The upper arm of a robot needs a holder on its left side for three small units and a cable conduit. Datum: the lower of two M6 threads in a flat vertical face; the other is 110 mm above it.

Units, each held by two M4 screws in its back, one above the other:
- outlet box, 44 mm high, 40 wide, screws 28 mm apart
- air regulator, 44 high, 40 wide, screws 28 apart
- valve, 70 high, 34 wide, screws 54 apart

A short straight tube links the regulator's top to the valve's bottom. The conduit's M20 fitting must point forward, toward the wrist. Units weigh 0.53 kg together; the conduit tugs with up to 50 N. Staff handle the units in service. We build 500 a year.

A forward-pointing fitting and units with screws in their backs both want a wall standing square to the arm's face. One bend gives it: a 50 mm foot lies on the face and a 70 mm wall stands out from it, both 233 mm long, in 3 mm S235.

All units hang on one line, 44 mm out. The 40 mm wide ones then end 24 mm from the face, which leaves room over the foot for the M6 heads. From the lower thread the outlet box is centred 33 mm below, the regulator 25 mm above and the valve 97 mm above. That puts 15 mm between regulator and valve for the straight tube.

The conduit gets a 20.5 mm hole at the top, 153 mm up, where its nut clears the valve. Laser cutting places every hole before the bend. The edges are tumbled for hands, then powder-coated.

CAD program (OpenSCAD, mm):

```openscad
// Valve bracket. The foot lies on XY: x points forward, y down and z out from the arm's face.
// The lower M6 thread is at (15, -190, 0). The heights listed below count upward, and that thread is at 190.

$fn = 96;
eps = 0.01;

CLEARANCE_M4 = 4.5;
CLEARANCE_M6 = 6.6;

VALVE_SCREWS = [[140, 190], [140, 300]];
PLATE_T = 3;
VALVE_X = 125;
REGULATOR_Z = 215;
VALVE_Z = 287;
USER_BOX_Z = 157;
CONDUIT_Z = 343;
CONDUIT_D = 20.5;
// height of the middle (the lower M6 thread is at 190), length
VALVE_UNITS = [
    [REGULATOR_Z, 44],  // Air regulator
    [VALVE_Z, 70],      // Solenoid valve
    [USER_BOX_Z, 44]    // User box
];
UNIT_HOLES_X = 44;  // along the upright leg
UNIT_HOLE_INSET = 8;

// lengths to the sharp corner of the underside
FOOT = 50;
UPRIGHT = 70;
Y0 = -365;
Y1 = -132;
CORNER_R = 5;

function arc(r, from, step, to, at) =
    [for (a = [from : step : to]) at + r * [cos(a), sin(a)]];

// The inside radius of the bend is one thickness.
module section() {
    t = PLATE_T;
    step = 360 / $fn;
    center = [FOOT - 2 * t, 2 * t];
    polygon(concat(
        [[0, 0]],
        arc(2 * t, -90, step, 0, center),
        [[FOOT, UPRIGHT], [FOOT - t, UPRIGHT]],
        arc(t, 0, -step, -90, center),
        [[0, t]]
    ));
}

// The underside of the upright leg: x points up along it, z toward its top face.
module on_upright() {
    translate([FOOT, 0, 0]) rotate([0, -90, 0]) children();
}

module hole(along, across, d) {
    translate([along, across, -1]) cylinder(d = d, h = PLATE_T + 2);
}

// Rounds the two corners of a leg whose free end is at x = 0.
module end_rounding(r) {
    translate([0, 0, -1]) linear_extrude(PLATE_T + 2)
        for (side = [0, 1])
            translate([0, side == 0 ? Y0 : Y1]) mirror([0, side])
                difference() {
                    translate([-eps, -eps]) square(r + eps);
                    translate([r, r]) circle(r);
                }
}

module bracket() {
    difference() {
        translate([0, Y1, 0]) rotate([90, 0, 0]) linear_extrude(Y1 - Y0) section();

        end_rounding(CORNER_R);
        for (s = VALVE_SCREWS)
            hole(s[0] - VALVE_X, -s[1], CLEARANCE_M6);

        on_upright() {
            translate([UPRIGHT, 0, 0]) mirror([1, 0, 0]) end_rounding(CORNER_R);
            for (unit = VALVE_UNITS, s = [-1, 1])
                hole(UNIT_HOLES_X, -unit[0] + s * (unit[1] / 2 - UNIT_HOLE_INSET), CLEARANCE_M4);
            hole(UNIT_HOLES_X, -CONDUIT_Z, CONDUIT_D);
        }
    }
}

bracket();
```
